Each of an underwater vehicle's four level thrusters needs a dry housing for its motor at 300 m, 3.0 MPa; that makes 160 a year. Measured from the propeller end, the motor is 36 mm in diameter, lies from 19 to 73 mm and loses 22 W. A nose piece plugs into that end with a spigot of 43.9 mm to 7.9 and 42.9 beyond, and an O-ring at 9.2 to 11.9, and is held by two opposite M3 screws at 6 mm. The other end takes a cap with an M45 x 1 thread, a shoulder at 89 and an O-ring at 77.8 to 80.5 on a 42.9 mm spigot. An M10 x 1 fitting for the cable enters the side at 52 mm, square to the nose's screws. Two 0.8 mm probe wires must pass the motor, at 45° to those screws. The outside rests in a saddle of 25.43 mm radius.

Pressure, heat and sea water together point to anodised 6061, turned from thick 2 inch tube. The 50.8 mm outside fits the saddle as it is. A 43 mm bore suits both O-rings and leaves 3.9 mm of wall, where the hoop stress is only 3.0 × 25.4/3.9 = 20 MPa.

Air round the motor would insulate it. A land 11 mm long therefore closes in to 36.3 mm bore, and grease fills the 0.15 mm gap. With grease of 1 W/mK that costs about 3 K at 22 W. A 3 mm groove through the land lets the probe wires by.

The mouth is 44 mm wide for its first 7.9 mm, then tapers. The nose's O-ring thus passes the screw holes unsqueezed and is compressed only behind them. A relief ends the cap's thread, and a taper beyond it leads the cap's O-ring into the bore.

The model, in CadQuery:

```python
"""Level can."""

import cadquery as cq

CLEAR = {2: 2.4, 2.5: 2.9, 3: 3.4, 4: 4.5, 5: 5.5, 6: 6.6, 10: 10.2}
CAN_R, CAN_L = 50.8 / 2, 89  # 2 inch tube
CAN_BORE_R, CAP_THREAD = 21.5, 45  # M45 x 1
MOUTH_R, MOUTH_Z = 22, 7.9  # the nose's O-ring passes the screw holes unsqueezed
LEVEL_NIPPLE_Z = 52
NIPPLE_D = 10
CONE_SCREW_Z = 6
CAP_THREAD_Z = 83
RELIEF = 1.6
MOTOR_D = 36
HEAT_LAND_R, HEAT_LAND = MOTOR_D / 2 + 0.15, (19.5, 30.5)  # thermal grease in this gap leads the motor's 22 W into the can
PROBE_ANGLE = 45
PROBE_WAY = 3
KEYWAY_R = 20.5
CAN_OUTSIDE = [(CAN_R - 0.3, CAN_L), (CAN_R, CAN_L - 0.3), (CAN_R, 0.3), (CAN_R - 0.3, 0)]
CAN_RELIEF_Z = CAP_THREAD_Z - 0.4
CAN_MOUTH = [(MOUTH_R + 0.4, 0), (MOUTH_R, 1), (MOUTH_R, MOUTH_Z), (CAN_BORE_R, MOUTH_Z + 1.2)]  # leads the O-ring in
CAN_LAND_FRONT = [(CAN_BORE_R, HEAT_LAND[0]), (HEAT_LAND_R + 1, HEAT_LAND[0]), (HEAT_LAND_R, HEAT_LAND[0] + 1)]
CAN_LAND_BACK = [(CAN_BORE_R, HEAT_LAND[1]), (HEAT_LAND_R + 0.5, HEAT_LAND[1]), (HEAT_LAND_R, HEAT_LAND[1] - 0.5)]
CAN_NECK = [(CAN_BORE_R + 0.5, CAN_RELIEF_Z), (CAN_BORE_R, CAN_RELIEF_Z - 1.3)]

thread = CAP_THREAD / 2
can = (
    cq.Workplane("XZ")
    .polyline([*CAN_OUTSIDE, *CAN_MOUTH, *CAN_LAND_FRONT, *CAN_LAND_BACK[::-1], *CAN_NECK[::-1], (thread, CAN_RELIEF_Z), (thread, CAN_L)])
    .close()
    .revolve(360, (0, 0, 0), (0, 1, 0))
)
relief = (
    cq.Workplane("XZ")
    .moveTo(CAN_BORE_R, CAN_RELIEF_Z)
    .rect(thread + 0.1 - CAN_BORE_R, RELIEF, centered=False)
    .revolve(360, (0, 0, 0), (0, 1, 0))
)
# the nose's screws lie square to the cable's fitting
screws = cq.Workplane("XZ", origin=(0, 0, CONE_SCREW_Z)).circle(CLEAR[3] / 2).extrude(CAN_R, both=True)
nipple = cq.Workplane("YZ", origin=(0, 0, LEVEL_NIPPLE_Z)).circle(NIPPLE_D / 2).extrude(-CAN_R)
keyway = (
    cq.Workplane("XY", origin=(0, 0, HEAT_LAND[0]))
    .box(KEYWAY_R, PROBE_WAY, HEAT_LAND[1] - HEAT_LAND[0], centered=(False, True, False))
    .rotate((0, 0, 0), (0, 0, 1), PROBE_ANGLE)
)

result = can.cut(relief).cut(screws).cut(nipple).cut(keyway)
```
